- Closed housing for servo drives inside a steel tower, behind a door.
- Datum: the inner corner where the tower's side wall meets its door wall; x along the door wall, y inward from it, z above the floor.
- Both walls are 8 mm steel and can serve as sides of the housing.
- The door's opening is 555 x 338, from x = 17, z = 349. The door seals on a gasket frame, which is made apart and welded into the housing behind it.
- Inside: a mounting plate 470 x 290 from x = 77, z = 368, with its front at y = 63, on rails 8 deep.
- A lifting frame passes down behind it, with its edge at y = 80.
- Leads enter from above and below through bought membranes for slots of 112 x 32, centred on x = 137, 267 and 397, y = 43.
- Dust and splashes: IP54.
- 40 a year.

Two of the six sides exist already: the tower's side wall, and the door wall with its door. So this is one sheet with a back, a roof, a floor and a single side, 576 wide, 350 high and 77 deep. The back clears the lifting frame by 3 mm.

At 40 a year a laser-cut and bent blank beats any tooling. DC01 at 3 mm bends cleanly and takes a seam weld to the 8 mm walls without burning through.

For IP54 the corners matter. The back's corners are clipped so that the bends do not tear. Past the bends, the flanges widen by 4.7 mm so that their edges meet, and one weld up each corner closes joint and relief together.

Three slots each in roof and floor take the membranes, at least 12 mm from the bend, where the sheet is still flat.

The model, in build123d:

```python
"""Left cabinet.

In the result, x = 0 lies 352 from the side wall, and x runs toward that wall; y is the height above the floor;
z = 0 is the outer face of the back, 77 from the door wall, and z runs inward.
"""

import math
from build123d import *

HALF, WALL, SKIN = 360, 8, 3  # half the tower's side; plate of its walls; sheet of the housing
BAY = HALF - WALL
DOOR_Z = 518
CABINET_U, CABINET_V, CABINET_Z = 224, 275, (343, 693)  # a closed box behind each door
COLUMNS = (-215, -85, 45)
ENTRY, ENTRY_V = (112, 32), 309
RACK_U = (-275, 195)
RACK_Z = (368, 658)
PAN_ROOM = 5
PAN_AT, PAN = (sum(RACK_U) / 2, sum(RACK_Z) / 2), [high - low + 2 * PAN_ROOM for low, high in (RACK_U, RACK_Z)]


def outline(points, plane=Plane.XY):
    with BuildSketch(plane) as sketch:
        Polygon(*points, align=None)
    return sketch.sketch


def rounded(size, radius, z=0):
    with BuildSketch(Plane.XY.offset(z)) as sketch:
        RectangleRounded(size[0], size[1], radius)
    return sketch.sketch


def break_cuts(sheet, t, size, where=lambda middle: True):
    """Chamfers both edges of a sheet's cut faces; size 0 leaves the piece as the laser cuts it."""
    through = lambda edge: edge.geom_type == GeomType.LINE and math.isclose(edge.length, t, abs_tol=0.001)
    cuts = [face for face in sheet.faces() if any(map(through, face.edges())) and where(face.center())]
    if size:
        chamfer([edge for face in cuts for edge in face.edges() if not through(edge) and not edge.is_closed], size)


def beyond_fold(edge, angle, t):
    """The outer face of a flange that is folded down at a plane's x axis."""
    return edge * Pos(0, 0, -2 * t) * Rot(-angle, 0, 0) * Pos(0, 0, 2 * t)


def flange(edge, span, angle, corners, t, broken=0):
    face = Plane(beyond_fold(edge, angle, t))
    with BuildPart() as part:
        extrude(outline(corners, face), t, dir=-face.z_dir)
        break_cuts(part, t, broken, lambda middle: face.to_local_coords(middle).Y > broken)
        with BuildSketch(Plane(edge * Rot(90, 0, 0))) as fold:
            Polygon((span[0], 0), (span[1], 0), (span[1], -t), (span[0], -t), align=None)
            if broken:
                chamfer(fold.vertices(), broken - 0.1)  # a little lighter round the bend
        revolve(axis=Axis.X.located(edge * Pos(0, 0, -2 * t)).reverse(), revolution_arc=angle)
    return part.part


DOWN = (0, 0, -1)
HALF_TURNS = [Location(), Rot(0, 0, 180)]
FLARE = SKIN + 1.7  # past their bends the flanges of a box widen, and close its corners


def cabinet(window=False):
    """Back, roof, floor and one side of the box behind a door, seam-welded to the tower's walls and up its corners, which fills their reliefs; y is the height above the floor."""
    (low, high), end, leg = (CABINET_Z[0] + 2 * SKIN, CABINET_Z[1] - 2 * SKIN), CABINET_U - 2 * SKIN, BAY - CABINET_V - 2 * SKIN
    half = (high - low) / 2 - 2
    with BuildPart() as box:
        extrude(outline([(-BAY, low), (end - 2, low), (end, low + 2), (end, high - 2), (end - 2, high), (-BAY, high)]), SKIN, dir=DOWN)
        for s, edge in ((1, Pos(0, high)), (-1, Pos(0, low) * HALF_TURNS[1])):
            corners = [(-BAY, 0), (end - 2, 0), (end - 2 + FLARE, FLARE), (end - 2 + FLARE, leg), (-BAY, leg)]
            add(flange(edge, sorted((-s * BAY, s * (end - 2))), 90, [(s * x, y) for x, y in corners], SKIN))
        side = [(half, 0), (half + FLARE, FLARE), (half + FLARE, leg)]
        add(flange(Pos(end, DOOR_Z) * Rot(0, 0, -90), (-half, half), 90, side + [(-x, y) for x, y in side[::-1]], SKIN))
        with BuildSketch(Plane.XZ):
            with Locations(*[(u, CABINET_V - ENTRY_V) for u in COLUMNS]):
                RectangleRounded(*ENTRY, 8)
        extrude(amount=-CABINET_Z[1], mode=Mode.SUBTRACT)
        if window:
            extrude(Pos(*PAN_AT) * rounded(PAN, SKIN), -SKIN, mode=Mode.SUBTRACT)
    return box.part


result = mirror(cabinet(), Plane.YZ)
```
